In the middle of a pupil-built quadcopter, this part joins four beams, a battery and a circuit board, and lands on its underside. From the craft's centre and the beams' undersides (z = 0), the beams lie on the diagonals, first holes at (±20, ±20) mm, 10 mm pitch; they are 10 mm wide, with 8 mm bores 4.3 mm deep that narrow to 6.2 mm for 1.2 mm, and on each first hole's narrowing stands a sleeve, bored 4.6 x 7 mm, which carries the 1 mm board at z = 13.5 under a 2.2 x 9.5 mm tapping screw. The 25 x 42 x 8 mm cell may swell by a tenth and slides out along y by hand, guards plug in at (±30, ±20) and (±20, ±30), and 5 N may knock a beam up or down 60 mm from its screw; we need 10,000 a year, from tooling without side cores.

Four screwed joints and a battery bay in one piece point to moulded ABS, on a 1.2 mm floor.

Each boss has three steps: a 7.8 mm spigot with crush ribs for the beam's bore, a 6.05 mm stem through the narrowing, and a 4.4 mm boss inside the sleeve. Stem and boss stop 0.2 mm short of the sleeve, so the screw clamps the beam. A peg with a 0.3 mm barb holds the beam until then; its 45 degree back lets a hand pull it off. The guard sockets, cut flat, flank the beam and stop it swinging. The flats cut into their 5.3 mm bores, and the beam stands 0.6 mm inside, so a round guard peg won't go in: we ask the guards' designer for a flat on each peg toward the beam, 1.9 mm from the peg's axis.

The cell lies between two walls, under a bridge and two lips that leave 0.8 mm for swelling. The rear tongue is slit free and drops 4.5 mm to let the cell past its tab. At the floor's full 1.2 mm that would strain it by 3 x 1.2 x 4.5 / (2 x 21.5²) = 1.8%, which ABS takes once; repeatedly it takes about 1.1%, so such a tongue would whiten and in time crack. Between its root and its tab the tongue is therefore thinned from below to 0.75 mm, which brings the strain down to 3 x 0.75 x 4.5 / (2 x 21.5²) = 1.1%.

Windows through the floor let the mould reach under barbs, lips and bridge without slides.

The part in CadQuery (millimetres):

```python
"""Hub, with z = 0 on its own underside, 1.2 mm below the beams' undersides."""

import math
import cadquery as cq

PITCH = 10  # the kit's construction grid
DRAFT = 0.5
WALL_DRAFT = 0.75
SHUT_OFF = 3  # draft where steel shuts on steel
LEAD_IN = 0.3
BEAM_W = 10
BEAM_H = 9.8
BORE_D = 8  # leaves a wall that ABS fills
WAIST_D = 6.2  # the land that pegs catch on
WAIST_H = 1.2
BORE_DEPTH = (BEAM_H - WAIST_H) / 2
ROOT_R = 0.25  # inside corners
SPIGOT_D = BORE_D - 0.2
SPIGOT_H = 3.9
CRUSH = 0.1  # a side
CRUSH_R = 0.5
PEG_R = WAIST_D / 2 - 0.1
BARB_LAND = 0.5
BARB_RAMP = 1.3
BARB_PLAY = 0.1
ARM_SLIT = 1  # between a snap arm and its spigot


class Snap:
    def __init__(self, thickness, width, barb, back):
        self.thickness, self.width, self.barb, self.back = thickness, width, barb, back


FLOOR = 1.2
POST_XY = 2 * PITCH
POST_R = POST_XY * math.sqrt(2)
POST_TOP = 14.7
STEM_D = 6.05  # through the beam's waist
BOSS_D = 4.4  # inside the board post
FOOT_WALL = 1.2
PILOT_D = 1.8
WALL_OUT = 14.2
BAY_HALF = 13  # takes an 802540 cell at its widest, 25.5
BAY_R = 0.8
GUSSET_OUT = 13.3
GUSSET_T = 1.1
COVE_R = 0.5  # half a wall, where walls stand on the floor
SPIGOT_ROOT_R = 0.3  # all that a beam's mouth leaves room for
GUSSET_TIP = (31, 16.6)
GUSSET_SLOPE = [(28.6, FLOOR), (24.6, 6.9), (17.5, FLOOR + BEAM_H)]
CORNER_R = 3
SOCKET_XY = (3 * PITCH, 2 * PITCH)
SOCKET_D = 7.5
SOCKET_BORE = 5.3
SOCKET_H = 9
SIDE_PLAY = 0.1
PAD_R = 4.4
PEG = Snap(1, 3.6, 0.3, 45)  # keeps a beam on until its post is screwed down, and lets go to a hand
COLLAR_WALL = 1.1
BARB_WINDOW = 1.6  # lets the mould reach under a barb
TONGUE_W = 5.3
TONGUE_END = 23.7
TONGUE_ROOT = 0  # of the rear tongue, which springs; the front one is stiff
TONGUE_ROOT_W = 8  # under the battery
TONGUE_SLIT = 1.6
TONGUE_T = 0.75  # of the rear tongue, which ABS lets bend again and again
TAB_TOP = (4, 1.1)  # width and thickness
FRONT_TAB = (4, 1.6)  # height, and thickness at the foot
REAR_TAB = (5.7, 2.2)
APRON = 16.5  # how far the floor runs on under the battery's ends
BRIDGE_Y = -8  # a bridge ties the two walls together over the battery
BRIDGE_W = 7
LIP_Y = 8.5  # two lips keep the battery's rear end down
LIP_W = 4
LIP_REACH = 2.8
LIP_ROOT_R = 1.2
LIP_RAMP = (0.7, 0.35)  # under both edges of bridge and lips, so that they don't scrape the pouch
LIP_PLAY = 0.8  # room for the cell to swell by a tenth
POST_CAP = 1
CLAMP_GAP = 0.2  # over the boss and the stem, so that the post bears on the beam alone
BATTERY = (25, 42, 8)  # an 802540 cell with its protection board
BEAM_TOP = FLOOR + BEAM_H
LIP_Z = FLOOR + BATTERY[2] + LIP_PLAY
WAIST_TOP = FLOOR + BORE_DEPTH + WAIST_H
ARM_ANGLES = [-45, -135, 135, 45]


def lean(height, angle=DRAFT):
    """How far a drafted face leans over that height."""
    return height * math.tan(math.radians(angle))


def tangent_radius(run, rise):
    """The radius of an arc that sets out along its run and ends that far off to the side."""
    return (run ** 2 + rise ** 2) / (2 * rise)


def rounded(profile):
    """A sketch through those corners; a third number rounds that corner."""
    points = [corner[:2] for corner in profile]
    outline = cq.Sketch().polygon([*points, points[0]])
    for r, z, rounding in (corner for corner in profile if len(corner) == 3):
        outline = outline.reset().vertices(cq.NearestToPointSelector((r, z, 0))).fillet(rounding)
    return outline.reset()


def turned(profile):
    """A solid of revolution about z, from (radius, z) corners; a third number rounds that corner."""
    body = cq.Workplane("XZ").placeSketch(rounded(profile)).revolve(360, (0, 0, 0), (0, 1, 0))
    return body.rotate((0, 0, 0), (0, 0, 1), 90)


def wedge(x0, x1, width, z0, z1, angle=SHUT_OFF):
    """A block from x0 to x1 that is `width` across at z0 and narrows toward z1."""
    half, tip = width / 2, width / 2 - lean(abs(z1 - z0), angle)
    return (
        cq.Workplane("YZ", origin=(x0, 0, 0))
        .polyline([(-half, z0), (half, z0), (tip, z1), (-tip, z1)])
        .close()
        .extrude(x1 - x0)
    )


def crush_rib(start):
    """A round rib on a spigot's +x side, from z = start up, with a lead-in."""
    top = start + SPIGOT_H - LEAD_IN
    rib = turned([(0, start), (CRUSH_R, start), (CRUSH_R - lean(SPIGOT_H - 1), top - 0.7), (CRUSH_R - LEAD_IN, top), (0, top)])
    return rib.translate((BORE_D / 2 + CRUSH - CRUSH_R, 0, 0))


def arm_face(width):
    """Where a flat arm's outer face lies, with its corners inside the waist."""
    return math.sqrt(PEG_R ** 2 - (width / 2) ** 2)


def barb_land(snap):
    """From a beam's face to the foot of that barb's land."""
    return BORE_DEPTH + WAIST_H + BARB_PLAY + lean(snap.barb, 90 - snap.back)


def snap_arm(snap, base=0):
    """A flat arm up from z = 0, for a beam that lies on z = base. Its barb points to +x and is as round as the waist."""
    face, waist, land, reach = arm_face(snap.width), WAIST_D / 2, base + barb_land(snap), snap.barb + 0.1
    heel, top = land - lean(reach, 90 - snap.back), land + BARB_LAND + BARB_RAMP
    barb = turned([(0, heel), (waist - reach, heel), (waist, land), (waist, land + BARB_LAND), (waist - snap.barb - 0.2, top), (0, top)])
    inner_face = cq.Plane(origin=(face - snap.thickness, 0, land), xDir=(0, 1, 0), normal=(1, 0, -lean(1)))
    return (
        cq.Workplane("XZ")
        .polyline([(0, 0), (face - lean(land), 0), (face, land), (0, land)])
        .close()
        .extrude(snap.width, both=True)
        .union(barb.translate((snap.barb, 0, 0)))
        .intersect(cq.Workplane(inner_face).rect(4 * PITCH, 4 * PITCH).extrude(PITCH))
        .intersect(wedge(0, PITCH / 2, snap.width, 0, top))
    )


def barb_window(snap, outer, base=0):
    """The shaft by which the mould reaches that arm's barb from z = 0."""
    land = base + barb_land(snap)
    ring = turned([(0, 0), (outer + lean(land, SHUT_OFF), 0), (outer, land), (0, land)])
    return ring.intersect(wedge(arm_face(snap.width) - snap.thickness / 2, PITCH / 2, snap.width, 0, land))


def turn(angle):
    """A turn about z."""
    return cq.Location((0, 0, 0), (0, 0, 1), angle)


def at(places, body):
    """Copies of a body in those places."""
    return cq.Workplane().newObject([body.val().moved(place) for place in places])


QUARTERS = [turn(a) for a in (0, 90, 180, 270)]
POST_PLACES = [turn(a) * cq.Location((POST_R, 0, 0)) for a in ARM_ANGLES]
PEG_PLACES = [turn(a) * cq.Location((POST_R + PITCH, 0, 0)) for a in ARM_ANGLES]
LIPS = [(cq.Location((0, y, 0)) * turn(side), width, inner) for side in (0, 180) for y, width, inner in ((BRIDGE_Y, BRIDGE_W, 0), (LIP_Y, LIP_W, BAY_HALF - LIP_REACH))]


def swapped(point):
    return point[1], point[0]


def hub_outline():
    """The floor: a square with a flared lobe under each beam."""
    neck = GUSSET_OUT - CORNER_R, WALL_OUT + CORNER_R
    front = SOCKET_XY[0] + 1, SOCKET_XY[1] + 1
    flare = tangent_radius(GUSSET_TIP[0] - POST_XY, GUSSET_TIP[1] - GUSSET_OUT)
    # The end of each line or arc round one lobe, and the arc's radius
    lobe = [
        ((WALL_OUT, neck[0]), None),
        ((neck[1], GUSSET_OUT), CORNER_R),
        ((POST_XY, GUSSET_OUT), None),
        (GUSSET_TIP, -flare),
        (front, None),
        (swapped(front), None),
        (swapped(GUSSET_TIP), None),
        ((GUSSET_OUT, POST_XY), -flare),
        ((GUSSET_OUT, neck[1]), None),
        ((neck[0], WALL_OUT), CORNER_R),
    ]
    outline = cq.Workplane("XY").moveTo(WALL_OUT, -neck[0])
    for _ in range(4):
        for end, radius in lobe:
            outline = outline.radiusArc(end, radius) if radius else outline.lineTo(*end)
        lobe = [((-y, x), radius) for (x, y), radius in lobe]
    return outline.close()


def arm_bay():
    """The room between two gussets that takes a beam's inner end."""
    inner, tip, far = GUSSET_OUT + GUSSET_T, (GUSSET_TIP[0], GUSSET_TIP[1] + GUSSET_T), 4 * PITCH
    flare = tangent_radius(tip[0] - POST_XY, tip[1] - inner)
    bay = (
        cq.Workplane(cq.Plane(origin=(0, 0, BEAM_TOP), xDir=(0, 1, 0), normal=(0, 0, -1)))
        .moveTo(inner + CORNER_R, inner)
        .lineTo(POST_XY, inner)
        .radiusArc(tip, -flare)
        .lineTo(far, tip[1])
        .lineTo(far, far)
        .lineTo(tip[1], far)
        .lineTo(*swapped(tip))
        .radiusArc((inner, POST_XY), -flare)
        .lineTo(inner, inner + CORNER_R)
        .radiusArc((inner + CORNER_R, inner), -CORNER_R)
        .close()
        .extrude(BEAM_H, taper=WALL_DRAFT)
    )
    return bay.faces("<Z").edges().filter(lambda e: min(e.Center().x, e.Center().y) < tip[1] - COVE_R).fillet(COVE_R)


def channel(width):
    """A way along x across the hub's floor, widening upward."""
    return wedge(-5 * PITCH, 5 * PITCH, width, FLOOR, POST_TOP, -DRAFT)


def peg_window():
    """The shaft under a peg's barb, from the hub's underside."""
    return barb_window(PEG, PEG_R + BARB_WINDOW, FLOOR)


def spigot_root():
    """The corners of a spigot's profile where it is rounded into the floor."""
    toe = SPIGOT_D / 2 + SPIGOT_ROOT_R + 0.05
    return [(toe, FLOOR / 2), (toe, FLOOR), (SPIGOT_D / 2, FLOOR, SPIGOT_ROOT_R)]


def peg_collar():
    """A spigot for a beam's second hole, open toward the peg; it stiffens the pad that the peg stands on."""
    outer, inner, top = SPIGOT_D / 2, SPIGOT_D / 2 - COLLAR_WALL, FLOOR + SPIGOT_H
    heel = inner - COVE_R - 0.05
    collar = turned([(inner, FLOOR, COVE_R), (heel, FLOOR), (heel, FLOOR / 2), *spigot_root(),
                     (outer - lean(SPIGOT_H, WALL_DRAFT), top - LEAD_IN), (outer - LEAD_IN, top), (inner + lean(SPIGOT_H, WALL_DRAFT), top)])
    return collar.cut(wedge(0, PITCH, PEG.width + 2 * ARM_SLIT - 0.4, 0, top, -WALL_DRAFT))


def lip(width, inner):
    """A strip from the +x wall in to x = inner, flush with the wall's top and rounded into the wall below."""
    half, (run, rise), root, back = width / 2, LIP_RAMP, BAY_HALF + lean(BEAM_H + 1), BAY_HALF + 0.5
    side = [(half - run, LIP_Z), (half, LIP_Z + rise), (half - lean(BEAM_TOP - LIP_Z - rise, SHUT_OFF), BEAM_TOP)]
    strip = (
        cq.Workplane("YZ", origin=(inner, 0, 0))
        .polyline([*side, *((-y, z) for y, z in reversed(side))])
        .close()
        .extrude(back - inner)
    )
    toe, heel = (root - LIP_ROOT_R, LIP_Z), (root + 0.1, LIP_Z - LIP_ROOT_R)
    rounding = (
        cq.Workplane("XZ")
        .moveTo(*toe)
        .radiusArc(heel, tangent_radius(heel[0] - toe[0], toe[1] - heel[1]))
        .lineTo(back, heel[1])
        .lineTo(back, LIP_Z)
        .close()
        .extrude(half - run, both=True)
    )
    return strip.union(rounding)


def lip_window(width, inner):
    """The shaft under that strip, from the hub's underside."""
    outer, top = BAY_HALF + lean(BEAM_H + 1), LIP_Z + LIP_RAMP[1]
    return (
        cq.Workplane("XZ")
        .polyline([(inner - 0.3 - lean(top, SHUT_OFF), 0), (outer + lean(top), 0), (outer, top), (inner - 0.3, top)])
        .close()
        .extrude(width, both=True)
        .intersect(wedge(0, WALL_OUT, width + 2 * lean(top, SHUT_OFF), 0, top))
    )


def tab(height, foot):
    """An end stop for the battery on the +y tongue, upright toward the cell and rounded into the tongue."""
    face, (width, thickness) = TONGUE_END - foot, TAB_TOP
    crest, toe = face + lean(height - FLOOR), face - 2 * COVE_R
    side = rounded([(toe, 0), (TONGUE_END, 0), (TONGUE_END, FLOOR), (crest + thickness, height), (crest, height), (face, FLOOR, COVE_R), (toe, FLOOR)])
    half = [(TONGUE_W / 2, 0), (TONGUE_W / 2, FLOOR), (width / 2, height)]
    front = (
        cq.Workplane("XZ")
        .polyline([*half, *((-x, z) for x, z in reversed(half))])
        .close()
        .extrude(TONGUE_END, both=True)
    )
    return cq.Workplane("YZ").placeSketch(side).extrude(TONGUE_W, both=True).intersect(front)


def post_core():
    """The hollow under a boss, up to the screw's pilot hole."""
    foot, stem, step, top = SPIGOT_D / 2 - FOOT_WALL, STEM_D / 2 - FOOT_WALL, FLOOR + SPIGOT_H - FOOT_WALL, WAIST_TOP - CLAMP_GAP - FOOT_WALL
    return turned([(0, 0), (foot, 0), (foot - lean(step), step, COVE_R), (stem, step), (stem - lean(top - step), top, COVE_R), (0, top)])


def make_hub():
    foot_top, stem_top, boss_top = FLOOR + SPIGOT_H, WAIST_TOP - CLAMP_GAP, POST_TOP - POST_CAP - CLAMP_GAP
    stem, boss, pilot = STEM_D / 2, BOSS_D / 2, PILOT_D / 2
    boss_body = turned([(0, FLOOR / 2), *spigot_root(), (SPIGOT_D / 2 - lean(SPIGOT_H), foot_top - LEAD_IN), (SPIGOT_D / 2 - LEAD_IN, foot_top),
                        (stem, foot_top, ROOT_R), (stem - lean(stem_top - foot_top, WALL_DRAFT), stem_top - LEAD_IN), (stem - LEAD_IN, stem_top),
                        (boss + lean(boss_top - stem_top), stem_top, ROOT_R), (boss, boss_top - LEAD_IN), (boss - LEAD_IN, boss_top), (0, boss_top)])
    pilot_hole = turned([(0, foot_top), (pilot - lean(boss_top - foot_top), foot_top), (pilot, boss_top - LEAD_IN), (pilot + LEAD_IN, boss_top), (0, boss_top)])
    above_slope = (
        cq.Workplane("XZ")
        .moveTo(*GUSSET_SLOPE[0])
        .threePointArc(GUSSET_SLOPE[1], GUSSET_SLOPE[2])
        .lineTo(GUSSET_SLOPE[2][0], POST_TOP)
        .lineTo(4 * PITCH, POST_TOP)
        .lineTo(4 * PITCH, FLOOR)
        .close()
        .extrude(4 * PITCH, both=True)
    )
    socket = turned([(0, 0), (SOCKET_D / 2, 0), (SOCKET_D / 2 - lean(SOCKET_H), SOCKET_H, LEAD_IN), (0, SOCKET_H)])
    socket_bore = turned([(0, 0), (SOCKET_BORE / 2, 0), (SOCKET_BORE / 2 + lean(SOCKET_H), SOCKET_H), (0, SOCKET_H)])
    beam_way = channel(BEAM_W + 2 * SIDE_PLAY).rotate((0, 0, 0), (0, 0, 1), 45)
    battery_bay = channel(2 * BAY_HALF).faces("<Z").edges("|X").fillet(BAY_R)

    # Floor and walls
    hub = hub_outline().extrude(BEAM_TOP, taper=WALL_DRAFT)
    hub = hub.cut(at(QUARTERS, arm_bay())).cut(at(QUARTERS, above_slope))
    hub = hub.cut(battery_bay.rotate((0, 0, 0), (0, 0, 1), 90))
    # Guard sockets, which also flank the beams
    for x, y in (SOCKET_XY, swapped(SOCKET_XY)):
        hub = hub.union(at(QUARTERS, socket.translate((x, y, 0)).cut(beam_way)))
        hub = hub.cut(at(QUARTERS, socket_bore.translate((x, y, 0))))
    # Screw bosses; each foot is the spigot for a beam's first hole, with its ribs along the beam
    hub = hub.union(at(POST_PLACES, boss_body))
    hub = hub.union(at([place * turn(side) for place in POST_PLACES for side in (0, 180)], crush_rib(FLOOR)))
    hub = hub.cut(at(POST_PLACES, post_core())).cut(at(POST_PLACES, pilot_hole))
    # Snap pegs for the beams' second holes
    pad = turned([(0, 0), (PAD_R, 0), (PAD_R - lean(FLOOR, WALL_DRAFT), FLOOR), (0, FLOOR)])
    hub = hub.union(at(PEG_PLACES, pad)).cut(at(PEG_PLACES, peg_window()))
    hub = hub.union(at(PEG_PLACES, snap_arm(PEG, FLOOR))).union(at(PEG_PLACES, peg_collar()))
    # Battery bay: a stiff tongue in front and a springy one behind, each with a tab; a bridge and two lips above
    tongues = cq.Workplane("XY").rect(TONGUE_W, 2 * TONGUE_END).extrude(FLOOR)
    apron = cq.Workplane("XY").rect(2 * BAY_HALF, 2 * APRON).extrude(FLOOR)
    slits = (
        cq.Workplane("XY")
        .center(0, (TONGUE_ROOT + TONGUE_END) / 2)
        .rarray(TONGUE_ROOT_W + TONGUE_SLIT, 1, 2, 1)
        .slot2D(TONGUE_END - TONGUE_ROOT, TONGUE_SLIT, 90)
        .extrude(FLOOR)
    )
    hub = hub.union(tongues.union(apron)).cut(slits)
    hub = hub.union(tab(*REAR_TAB))
    hub = hub.union(tab(*FRONT_TAB).rotate((0, 0, 0), (0, 0, 1), 180))
    # The rear tongue is thinned from below between root and tab, with a ramp at each end
    tab_face, rise = TONGUE_END - REAR_TAB[1], FLOOR - TONGUE_T
    hub = hub.cut(
        cq.Workplane("YZ")
        .polyline([(TONGUE_ROOT - rise, 0), (tab_face, 0), (tab_face - rise, rise), (TONGUE_ROOT, rise)])
        .close()
        .extrude((TONGUE_ROOT_W + TONGUE_SLIT) / 2, both=True)
    )
    for place, width, inner in LIPS:
        hub = hub.cut(at([place], lip_window(width, inner)))
        hub = hub.union(at([place], lip(width, inner)))
    return hub


result = make_hub()
```
